- Two of these plates, one on each side, tie a track's beam tubes together and hold two of its wheel axles.
- Datum: rear axle centre; x forward, z up.
- Axle sleeves, 28 mm across: at (0, 0) and (298, −25).
- Upper tube, 50 mm square: x 38 to 426, centre at z 35; a 12 mm end plate closes its front.
- Lower tube, 50 mm square: from x 338 forward, centre at z −25.
- Two 50 mm square arms from the frame end on the inner plate, centred at x 153 and 398, z 35.
- Tubes fill the 50 mm between the plates. Wheel discs turn 8 mm outside the tubes' faces.
- Worst load: 1.34 kN upward on a wheel 936 mm ahead of the datum, brought in by the lower tube.
- Mud, stones and spray.
- 1,200 a year; the same piece should serve left and right.

Everything here lies in one plane, so the piece is a flat laser-cut plate in S235, welded to the tubes and coated with the frame. Having no folds, it serves either side.

Only 8 mm is free between tube and wheel disc. A 5 mm plate leaves 3 mm of running gap.

The front part is 115 mm deep and laps both tubes. At its front edge, 494 mm behind the loaded wheel, two plates alone would see 1.34 kN × 494 mm / 22 cm³ = 30 MPa.

The lower edge follows what it must hold. It runs 3 mm below the lower tube and on past the front sleeve, rises to 3 mm below the upper tube, and drops again round the rear axle. The 3 mm ledges take the welds.

The two holes are 28.3 mm, so the sleeves slip in and line up both plates before welding. Corners are rounded to 6 mm.

CAD program (FreeCAD, mm):

```python
"""Beam plate. Side of the rear beam, arched between its two wheels. Its origin is the rear axle; x runs aft, against the brief's x, and y is the brief's z."""

import FreeCAD as App
import Part
from FreeCAD import Vector

LUG_H = 13
CARCASS = 17
RUN_Z = LUG_H + CARCASS
IDLER_D, ROLLER_D, IDLER_X, ROLLER_X = 176, 126, 468, (-100, 170)
IDLER_Z, ROLLER_Z = RUN_Z + IDLER_D / 2, RUN_Z + ROLLER_D / 2
SLEEVE_D = 28
BEAM, BEAM_PLATE_T, BEAM_TOP = 50, 5, 180
UPPER_BEAM_X = (42, 430)
END_PLATE_T = 12
UPPER_BEAM_Z = BEAM_TOP - 2 - BEAM / 2


def less(p, q):
    return p[0] - q[0], p[1] - q[1]


def plate(points, r, t, *bores):
    """A flat piece on z = 0, its corners rounded to r; each bore is a diameter and its places."""
    corners = [Vector(x, y, 0) for x, y in points]
    piece = Part.Face(Part.makePolygon(corners + corners[:1])).extrude(Vector(0, 0, t))
    upright = [e for e in piece.Edges if abs(e.CenterOfMass.z - t / 2) < 1e-6]
    piece = piece.makeFillet(r, upright)
    for d, *where in bores:
        for x, y in where:
            piece = piece.cut(Part.makeCylinder(d / 2, t + 2, Vector(x, y, -1)))
    return piece


front, bottom, arch = UPPER_BEAM_X[0] - END_PLATE_T - 4, ROLLER_Z - BEAM / 2 - 3, UPPER_BEAM_Z - BEAM / 2 - 3
edge = [(front, bottom), (ROLLER_X[1] + 40, bottom), (ROLLER_X[1] + 95, arch), (IDLER_X - 80, arch), (IDLER_X - 30, IDLER_Z - 30),
        (IDLER_X + 30, IDLER_Z - 30), (IDLER_X + 30, IDLER_Z + 25), (UPPER_BEAM_X[1] + 10, BEAM_TOP), (front, BEAM_TOP)]
rear = (IDLER_X, IDLER_Z)

result = plate([less(p, rear) for p in edge], 6, BEAM_PLATE_T, (SLEEVE_D + 0.3, (0, 0), less((ROLLER_X[1], ROLLER_Z), rear)))
Part.show(result)
```
